At both ends of a dresser's base, a board continues the front plinth back to the wall. We need 400 a year, and would like to stock one piece for left and right.

Measure forward from the rear of the case. The case's front face is at 445 mm. There the board meets the front plinth, 20 mm thick and cut at 45°. The side panel behind it is 18 mm thick, with screw holes 80 and 350 mm forward, 41.5 mm above the floor. The 3.5 mm screws stand 12 mm out of the panel.

A moulding 20 mm deep sits on top, its underside 80 mm above the floor. The front plinth's foot ends 3 mm above the floor, and the lower edges should line up. It carries no load beyond knocks from shoes and mops, and is painted with the case.

Because the lower edge is straight and the screws lie at half height, the board can be turned over. The same piece then fits either end, and only one pattern is cut and stored.

It is pine, 20 mm thick to match the front plinth and the moulding, and 77 mm high, from 3 to 80 mm above the floor. The rear end is square, flush with the case. The front end is mitred at 45°, so the length is 445 mm on the inner face and 465 mm on the outer. The end grain disappears into the joint.

Two 2.5 mm pilots, 13 mm deep, take the screws from inside the case and leave 7 mm under the painted face. The board is sawn, mitred and bored in a jig.

CAD program (FreeCAD, mm):

```python
"""Plinth return; x runs forward from the rear of the case, y = 0 is the face against the side panel, and z = 0 is half height, 41.5 mm above the floor."""

import FreeCAD as App
import Part
from FreeCAD import Vector

PILOT = {2.5: 1.8, 3: 2.1, 3.5: 2.5, 4: 2.8, 6: 4.2}  # drill for each wood thread
GLIDE_H = 3
BASE_D = 445
PLINTH_T = 20
PLINTH_H = 80
RETURN_SCREW_Y = (-350, -80)

half = (PLINTH_H - GLIDE_H) / 2

# The board lies along x; the end at x = 0 is square, the other is mitred.
outline = Part.makePolygon([
    Vector(0, 0, -half),
    Vector(BASE_D, 0, -half),
    Vector(BASE_D + PLINTH_T, -PLINTH_T, -half),
    Vector(0, -PLINTH_T, -half),
    Vector(0, 0, -half),
])
plinth = Part.Face(outline).extrude(Vector(0, 0, 2 * half))
pilots = [
    Part.makeCylinder(PILOT[3.5] / 2, 13, Vector(-y, 0, 0), Vector(0, -1, 0))
    for y in RETURN_SCREW_Y
]

result = plinth.cut(pilots)
Part.show(result)
```
